Needed: 50,000 a year of the part that turns a quarter turn into the opening stroke of a three-pole switch.

Datum: switch axis and the base's rear face, Z forward.

- It hangs under a fixed polyamide deck, Z 51 to 53.2, with a 14.3 mm bore. Bosses leave a radius of 14 mm free below.
- It is driven by a rectangular stub, 9 x 6.6, that enters from the front down to Z 49.4. At OFF the stub's 9 mm side lies along X. ON is 90 degrees clockwise from OFF, seen from the front. The joint must have no play.
- Below it a sprung bar lies along X, with a round back of 1.6 mm radius reaching to X ±16. At OFF its top must be held at Z 44.5. At ON it must be free to rise to Z 49.
- The contacts close when the bar has risen 3.5 mm. This must happen about 40 degrees from OFF.

The bar pushes with 60 N at OFF. The faces are greased.

The bar must be pushed without tilting, so I use two equal lobes on opposite sides of a disc, at a mean radius of 10 mm. Acetal slides well on polyamide, and the lobes face along the mould's pull, so no slide is needed.

Each lobe is 3.4 mm wide and 4.5 mm high. A 5 degree dwell holds the bar at OFF, then a helical ramp falls over 40 degrees. It falls 3.5 mm after 5 + 40 x 3.5 / 4.5 = 36 degrees; the bar's round back delays contact by about 3 more, close to the 40 asked. The slope is 4.5 / 7.0 = 0.64, so 60 N costs about 0.4 N m before friction.

A 14 mm journal turns in the deck. Round it a ring, 17.4 mm across, takes the thrust, so only a small face rubs. The socket is 0.1 mm smaller than the stub, and the press fit removes the play.

The part in FreeCAD (millimetres):

```python
"""Cam rotor."""

import math

import FreeCAD as App
import Part
from FreeCAD import Vector

FIT = 0.2
GAP, WIPE = 3.5, 1
STROKE = GAP + WIPE
CAM_Z = 44.5
DECK_Z, DECK_TOP = 51, 53.2
CAM_R, CAM_W, CAM_LEAD, CAM_DWELL, CAM_RAMP = 10, 3.4, 13, 5, 40  # greased; the contacts part about 40 degrees from OFF
JOURNAL_D = 14
STUB = (9, 6.6)
STUB_PRESS = 0.1
STAR_Z = DECK_TOP + FIT
AXIS = Vector(0, 0, 1)


def polar(r, angle, z):
    a = math.radians(angle)
    return Vector(r * math.cos(a), r * math.sin(a), z)


def sector(r0, r1, start, end, z, inset=0):
    """The outline of a ring sector, with all its sides moved in by inset."""
    r0, r1 = r0 + inset, r1 - inset
    turn0, turn1 = [math.degrees(math.asin(inset / r)) for r in (r0, r1)]
    mid = (start + end) / 2
    a, b = polar(r0, start + turn0, z), polar(r1, start + turn1, z)
    c, d = polar(r1, end - turn1, z), polar(r0, end - turn0, z)
    return Part.Wire([
        Part.LineSegment(a, b).toShape(),
        Part.Arc(b, polar(r1, mid, z), c).toShape(),
        Part.LineSegment(c, d).toShape(),
        Part.Arc(d, polar(r0, mid, z), a).toShape(),
    ])


disc, outer, inner = CAM_Z + STROKE, CAM_R + CAM_W / 2, CAM_R - CAM_W / 2

# Face cam: two lobes, each a dwell and a helical ramp
rotor = Part.makeCylinder(outer + FIT, DECK_Z - FIT - disc, Vector(0, 0, disc))
start, end = -CAM_LEAD, CAM_DWELL + CAM_RAMP - 0.5
lobe = Part.makeLoft([
    sector(inner, outer, start, end, disc),
    sector(inner, outer, start, end, CAM_Z, STROKE * math.tan(math.radians(1))),
], True, True)
x0, x1 = inner - 1, outer + 1
z0, z1 = CAM_Z - STROKE - 1, CAM_Z
profile = Part.makePolygon([
    Vector(x0, 0, z0), Vector(x1, 0, z0), Vector(x1, 0, z1), Vector(x0, 0, z1), Vector(x0, 0, z0),
])
ramp = Part.makeHelix(STROKE * 360 / CAM_RAMP, STROKE, CAM_R)
ramp.translate(Vector(0, 0, CAM_Z))
ramp_cut = ramp.makePipeShell([profile], True, True)
ramp_cut.rotate(Vector(0, 0, 0), AXIS, CAM_DWELL)
lobe = lobe.cut(ramp_cut)
lobes = [lobe, lobe.rotated(Vector(0, 0, 0), AXIS, 180)]

# Thrust ring under the deck, journal through it, seat for the driving stub
journal = [
    Part.makeCylinder(d / 2, top - disc, Vector(0, 0, disc))
    for d, top in ((JOURNAL_D + 3.4, DECK_Z), (JOURNAL_D, STAR_Z))
]
rotor = rotor.multiFuse(journal + lobes).removeSplitter()
length, width = [size - STUB_PRESS for size in STUB]
seat = Part.makeBox(length, width, STAR_Z - disc, Vector(-length / 2, -width / 2, disc))

result = rotor.cut(seat)
Part.show(result)
```
